Each pole of a three-pole circuit breaker is closed by a lever under the pole shelf. All three levers rock on one shaft, held by a pair of lugs at each pole. We need 7,200 lugs a year, all alike.

Heights and depths are from the shaft's axis.
- Shaft: 14 mm, through all six lugs.
- Lever hub: 41.4 long, turning between the two lugs of a pair.
- Case floor: top face 24 below, with an opening from 35 behind the axis.
- Shelf: underside 40 above, flat from 35 in front. A round hole in it comes, at the lugs, to 13 behind the axis.
- Load, breaker closed: the lever presses the shaft down with 2,430 N x (1 + 53/137) = 3.4 kN a pole. The pole pulls the shelf up with 2,430 N.
- Floor and shelf are 4 mm steel and must not be prised apart.

The shaft pushes the floor down while the pole pulls the shelf up. A lug standing on the floor alone would leave both sheets to bend. This one reaches from floor to shelf, 64 mm, and ties them together.

It is a flat plate of S235, 6 mm thick, laser cut and welded at both ends. Half the pole's pull is 1,215 N. Beside the hole 22 x 6 mm of steel is left, so the tie carries 9 MPa. The shaft bears with 1,700 N / (14 x 6 mm) = 20 MPa.

The foot is 40 wide, 20 to each side of the axis. The top ends only 10 behind the axis, because the shelf's hole begins at 13, so the rear edge leans forward. The hole is reamed to 14.1 before welding. All six lugs are then set on one mandrel, which keeps them in line for the long shaft.

The model, in build123d:

```python
"""Lever lug. It ties the base to the shelf, so that the contact springs can't prise them apart."""

import math
from build123d import *

ORIGIN = Vector(0, 0)


def polar(radius, angle):
    return Vector(radius, 0).rotate(Axis.Z, angle)


def heading(way):
    return math.degrees(math.atan2(way.Y, way.X))


PLATE = 4
PAD = 4
FLOOR = PAD + PLATE
SHELF = 76
PIVOT = Vector(262, 32)
PIVOT_D = 14
LUG_T = 6
PIVOT_SEAT = PIVOT_D + 0.1  # reamed before welding; the six lugs are welded on one mandrel


def outline(*corners):
    """A face bounded by tangents round circles (centre, radius), anticlockwise; a negative radius is a hollow corner."""
    circles = [(Vector(centre), radius) for centre, radius in corners]
    pairs = list(zip(circles, circles[1:] + circles[:1]))
    normals = [heading(b - a) - math.degrees(math.acos((ra - rb) / (b - a).length)) for (a, ra), (b, rb) in pairs]
    with BuildSketch() as face:
        with BuildLine():
            for k, ((a, ra), (b, rb)) in enumerate(pairs):
                start, end = normals[k - 1], normals[k]
                if ra:
                    half = (end - start) % 360 / 2 if ra > 0 else -((start - end) % 360) / 2
                    ThreePointArc(a + polar(ra, start), a + polar(ra, start + half), a + polar(ra, end))
                Line(a + polar(ra, end), b + polar(rb, end))
        make_face()
    return face.sketch


def plate(face, thickness, holes=()):
    """A flat piece with round holes (centre, diameter)."""
    with BuildPart() as piece:
        with BuildSketch():
            add(face)
            for centre, diameter in holes:
                with Locations(centre):
                    Circle(diameter / 2, mode=Mode.SUBTRACT)
        extrude(amount=thickness)
    return piece.part


drop, top = FLOOR - PIVOT.Y, SHELF - PLATE - PIVOT.Y

result = plate(outline(((-20, drop), 0), ((20, drop), 0), ((10, top), 0), ((-20, top), 0)), LUG_T, [(ORIGIN, PIVOT_SEAT)])
```
